Bars welded on the poles join 28 battery cells in series. This part brings bars, sense wires and thermistors to the row as one unit. Datum: mid-row, on the lids.
- Poles: 10 x 16 mm, 3 mm high, 47 mm to each side, pitch 17.4 mm.
- Bars: 27, alternating sides, 27.4 x 20 x 1.21 mm, with a 2.5 mm hump between the poles.
- Terminal plates: 20 x 1.9 mm, leave over both ends, on one side, each into a shroud on the lid.
- Gas duct: mid-width, 14.2 mm high, held by claws on the cells' frames, 22.2 mm across and 13.5 mm high. A claw lets go when it opens 0.7 mm.
- Lid: 16 mm up; latch loops 124.4 mm apart, 70 and 210 mm from the middle.
- Thermistors: 5.2 x 5.6 x 4.8 mm with wings 9 mm long, 2.3 mm leads and 6 mm springs, 2 N, 25 mm to one side. The pack has two rows: one has them at both end cells, the other at the middle cell.
- Wires: 29, leaving at one end.
- 118 V; a 12 mm finger must not enter. Flame-retardant; -30 to 50 °C.
- 400,000 a year.

Plastic and cells grow differently, and that shapes this part. PP grows about 0.12 mm per metre and kelvin, so over 50 K an end moves 0.248 x 0.12 x 50 = 1.5 mm. Only one middle cell's poles locate the carrier; all other windows leave 2.7 mm each way for heat, shrinkage and pitch.

Each bar snaps under four claws. A button under its hump drops between the two poles and sets the bar along the row. The button stands on a 1 mm tongue, which bends as the carrier moves. Ledges lie 0.2 mm below the bars, so the welded bars hold the carrier down.

A tunnel 23 mm wide covers the gas duct. It leaves its claws about 0.3 mm, so they can't open the 0.7 mm that would free the duct.

Two channels take the wires, with bridges for ties. Three more bridges back the thermistors' springs. The wires leave through notches 11 mm wide, too narrow for the finger. The terminal plates leave through gaps 28.5 mm wide and 14.5 mm high. Under the lid 16 - 3 - 1.9 = 11.1 mm stay open over a plate and 7 mm beside it, too little for the finger. But the plates run on outside, live and bare: the lid's shrouds must cover them.

Flame-retardant PP insulates, and injection moulding forms all these snaps at once.

CAD program (CadQuery, mm):

```python
"""Bus bar carrier. It lies on the cells, and the welded bars hold it down by its ledges: a pocket for each bar, two wire channels, and a tunnel over the gas duct,
which backs the frames' claws. The middle cell's poles locate it; on all the others it floats."""

import math
import cadquery as cq

SIDES = (-1, 1)
FINE_DRAFT = 0.5
SHUT_OFF = 3
THIN_WALL = 1.5
THIN_ROOT = 0.5
BARB = 0.5
CATCH_W = 8
CELL_T = 14
POLE_Y, POLE_W, POLE_L, POLE_H = 47, 10, 16, 3
CELLS = 28
WEB = 1
AIR_GAP = 1.2
SPACER = WEB + 2 * AIR_GAP
PITCH = CELL_T + SPACER
STACK_HALF = 252
FRAME_HALF = 62
GAS_HALF = 9.5
END_T = 18
LINK_W = 20
CARRIER_H, CARRIER_HALF, TUNNEL_END = 16, STACK_HALF - 4, STACK_HALF - 2
FLOAT = 2.7  # play along the row, for the carrier's growth with heat, its shrinkage and the cells' pitch
CELL_XS = [PITCH * (k - (CELLS - 1) / 2) for k in range(CELLS)]
LINKS = [((a + b) / 2, POLE_Y * SIDES[k % 2]) for k, (a, b) in enumerate(zip(CELL_XS, CELL_XS[1:]))]
MIDDLE_CELL = CELL_XS[CELLS // 2 - 1]
BAR_CLAW_X, BAR_CLAW_W, BAR_CLAW_Z = 10.5, 3, POLE_H + 1.5
BAR_CLAW = [(0.1, -BAR_CLAW_Z), (0.05, 0), (-BARB, 0), (-BARB, 0.5), (0.4, 2.2), (1, 2.2), (1.15, -BAR_CLAW_Z)]  # from the bar's edge, at the barb's level
BUTTON_Y, BUTTON_WAIST, TONGUE_W = 4, 2.2, 1
BUTTON = [(1, 0), (1.7, 0), (3.4, BUTTON_WAIST), (3.35, 4.75), (2.9, 5.2), (2, 5.2), (1.9, 2.8), (1, THIN_WALL)]  # radius, z
THERMISTORS = [(x, -25) for x in (CELL_XS[0], MIDDLE_CELL, CELL_XS[-1])]
PROBE = (5.2, 5.6)
PROBE_H = 4.8
PROBE_PLAY = 0.2
SPRING_WIRE = 0.4
SPRING_D = 5
SPRING_FITTED = 6
LID_CATCHES, LID_CATCH_Z, LID_EDGE = [-210 + 140 * k for k in range(4)], CARRIER_H - 5.5, FRAME_HALF + 0.2 + THIN_WALL
TUNNEL_HALF = GAS_HALF + 2
SHROUD = (CARRIER_HALF + 0.5, STACK_HALF + END_T + 3.5, POLE_Y - 16, LID_EDGE)
LOOM_NOTCH = 11  # narrower than a finger
LEAD_D = 2.3
LOOM_Y = 17
TAP_LEAD = 33
TIE_BRIDGE, LOOM_TIES = (4, 3, 2.5), [x + TAP_LEAD for x, _ in LINKS[1::8]]  # span, headroom and width; x
LEAD_FORK, LEAD_FORKS = (4, 1.2, 6.5), [(x, THERMISTORS[0][1]) for x, _ in LINKS[6::6]]  # they pinch a thermistor's lead: length, thickness and top of a prong


def at_z(z):
    return cq.Workplane("XY", origin=(0, 0, z))


def together(shapes):
    return cq.Workplane(obj=cq.Compound.makeCompound(shapes))


def bar_seats():
    """The middle of each bar in the carrier, with y pointing outward."""
    return [cq.Location((x, y, 0), (0, 0, 1), 180 * (y < 0)) for x, y in LINKS]


def claw_wedges(width, top):
    """A bar's claws, and the windows under their barbs, narrow upward between these flanks."""
    root, tip = (BAR_CLAW_W / 2 + (BAR_CLAW_Z - z) * math.tan(math.radians(SHUT_OFF)) for z in (0, top))
    flanks = [(-root, 0), (root, 0), (tip, top), (-tip, top)]
    return (
        cq.Workplane("XZ", origin=(0, width / 2, 0))
        .polyline([(BAR_CLAW_X + x, z) for x, z in flanks])
        .close()
        .extrude(width)
        .mirror("YZ", union=True)
    )


def bar_holder():
    """Four claws keep a bar on its ledges. A button under its hump sets it along the row: it drops between the two poles, and its tongue bends as the carrier floats."""
    claws = (
        cq.Workplane("YZ", origin=(-PITCH, 0, 0))
        .polyline([(LINK_W / 2 + y, BAR_CLAW_Z + z) for y, z in BAR_CLAW])
        .close()
        .extrude(2 * PITCH)
        .mirror("XZ", union=True)
        .intersect(claw_wedges(2 * LINK_W, CARRIER_H))
    )
    button = cq.Workplane("XZ").polyline(BUTTON).close().revolve(360, (0, 0, 0), (0, 1, 0)).translate((0, BUTTON_Y, 0))
    tongue_l = LINK_W / 2 + BUTTON_Y - 1.6
    tongue = cq.Workplane(origin=(0, tongue_l / 2 - LINK_W / 2, 0)).rect(TONGUE_W, tongue_l).extrude(BUTTON_WAIST)
    return claws.union(button).union(tongue)


def bridge_room(span, roof, breadth, wall):
    """Under a bridge on the carrier's floor, open along x; with a wall, the bridge itself. Its open sides lean inward."""
    width = span + 2 * wall
    foot, top = (breadth / 2 + (roof - z) * math.tan(math.radians(SHUT_OFF)) for z in (0, roof + wall))
    sides = (
        cq.Workplane("XZ", origin=(0, width, 0))
        .polyline([(-foot, 0), (foot, 0), (top, roof + wall), (-top, roof + wall)])
        .close()
        .extrude(2 * width)
    )
    return cq.Workplane().rect(PITCH, width).extrude(roof + wall, taper=FINE_DRAFT).intersect(sides)


def bridge_rooms(wall=0):
    """A bridge stands over each thermistor, and one under each tie of the sense loom."""
    probe = bridge_room(PROBE[1] + 2 * PROBE_PLAY, PROBE_H + SPRING_FITTED, SPRING_D, wall).val()
    tie = bridge_room(*TIE_BRIDGE, wall).val()
    return together(
        [probe.moved(cq.Location((x, y, 0))) for x, y in THERMISTORS]
        + [tie.moved(cq.Location((x, s * LOOM_Y, 0), (0, 0, 1), 90)) for x in LOOM_TIES for s in SIDES]
    )


inner, outer, end = TUNNEL_HALF + THIN_WALL, FRAME_HALF - THIN_WALL, CARRIER_HALF - THIN_WALL
carrier = cq.Workplane().rect(2 * CARRIER_HALF, 2 * FRAME_HALF).extrude(CARRIER_H, taper=FINE_DRAFT)
carrier = carrier.union(cq.Workplane().rect(2 * TUNNEL_END, 2 * inner).extrude(CARRIER_H, taper=FINE_DRAFT))
tunnel = (
    cq.Workplane()
    .rect(2 * STACK_HALF, 2 * TUNNEL_HALF)
    .extrude(CARRIER_H - THIN_WALL, taper=FINE_DRAFT)
    .faces(">Z")
    .edges()
    .fillet(THIN_ROOT)
)
carrier = carrier.cut(tunnel)
carrier = carrier.edges(cq.selectors.BoxSelector((-1, -inner, -1), (1, inner, 1))).chamfer(1.2)  # it leads the claws in

plan = cq.Sketch().rect(2 * end, outer - inner).vertices().fillet(1)
for s in SIDES:
    room = (
        cq.Workplane(origin=(0, s * (inner + outer) / 2, CARRIER_H))
        .placeSketch(plan)
        .extrude(THIN_WALL - CARRIER_H, taper=FINE_DRAFT)
        .faces("<Z")
        .edges()
        .fillet(THIN_ROOT)
    )
    carrier = carrier.cut(room)

# ledges under the bars' edges
ledges = (
    at_z(THIN_WALL)
    .pushPoints([(0, s * POLE_Y + e * (POLE_L / 2 + 1.2)) for s in SIDES for e in SIDES])
    .rect(2 * end - 2, THIN_WALL)
    .extrude(POLE_H - THIN_WALL - 0.2)
)
carrier = carrier.union(ledges)

catch = [(-1, 0), (0.2 + BARB, 0), (0.2 + BARB, 0.6), (-1, 4.5)]
catches = (
    cq.Workplane("YZ", origin=(-CATCH_W / 2, 0, 0))
    .polyline([(FRAME_HALF + y, LID_CATCH_Z + z) for y, z in catch])
    .close()
    .extrude(CATCH_W)
    .mirror("XZ", union=True)
)
for x in LID_CATCHES:
    carrier = carrier.union(catches.translate((x, 0, 0)))

# The end walls let out only the terminal plates, into their shrouds, and the wires
plate_y0, plate_y1 = SHROUD[2] - 1, outer - 2
plate_gaps = (
    at_z(CARRIER_H)
    .pushPoints([(s * (end - 1 + TUNNEL_END) / 2, (plate_y0 + plate_y1) / 2) for s in SIDES])
    .rect(TUNNEL_END - end + 1, plate_y1 - plate_y0)
    .extrude(THIN_WALL - CARRIER_H, taper=FINE_DRAFT)
)
loom_notches = (
    at_z(CARRIER_H)
    .pushPoints([((end - 2 + TUNNEL_END) / 2, s * (inner + LOOM_NOTCH / 2)) for s in SIDES])
    .rect(TUNNEL_END - end + 2, LOOM_NOTCH)
    .extrude(POLE_H - CARRIER_H, taper=FINE_DRAFT)
)
carrier = carrier.cut(plate_gaps).cut(loom_notches)

# A wall stands across from each bar, between its neighbours
walls = (
    at_z(THIN_WALL)
    .pushPoints([(x, -math.copysign(POLE_Y + 1, y)) for x, y in LINKS])
    .rect(THIN_WALL, 26)
    .extrude(CARRIER_H - THIN_WALL, taper=FINE_DRAFT)
)
carrier = carrier.union(walls)

floating = [(x, s * POLE_Y) for x in CELL_XS if x != MIDDLE_CELL for s in SIDES]
locating = [(MIDDLE_CELL, s * POLE_Y) for s in SIDES]
for places, width in ((floating, POLE_W + 2 * FLOAT), (locating, POLE_W + 0.6), (LINKS, PITCH)):
    carrier = carrier.cut(cq.Workplane().pushPoints(places).rect(width, POLE_L + 0.8).extrude(POLE_H))

under_barbs = claw_wedges(LINK_W + 2 * BAR_CLAW[0][0], POLE_H).val()
holder = bar_holder().val()
carrier = carrier.cut(together([under_barbs.moved(seat) for seat in bar_seats()]))
carrier = carrier.union(together([holder.moved(seat) for seat in bar_seats()]))

# The bridges, with a pip that seats each thermistor's spring, and forks for the leads
roof, (length, prong, height) = PROBE_H + SPRING_FITTED, LEAD_FORK
carrier = carrier.union(bridge_rooms(THIN_WALL)).cut(bridge_rooms())
pips = at_z(roof).pushPoints(THERMISTORS).circle((SPRING_D - 3 * SPRING_WIRE) / 2).extrude(-2 * SPRING_WIRE, taper=20)
prongs = (
    at_z(THIN_WALL)
    .pushPoints([(x, y + s * (LEAD_D + prong) / 2) for x, y in LEAD_FORKS for s in SIDES])
    .placeSketch(cq.Sketch().rect(length, prong).vertices().fillet(THIN_ROOT))
    .extrude(height - THIN_WALL, taper=FINE_DRAFT)
)
carrier = carrier.union(pips).union(prongs)

result = carrier
```
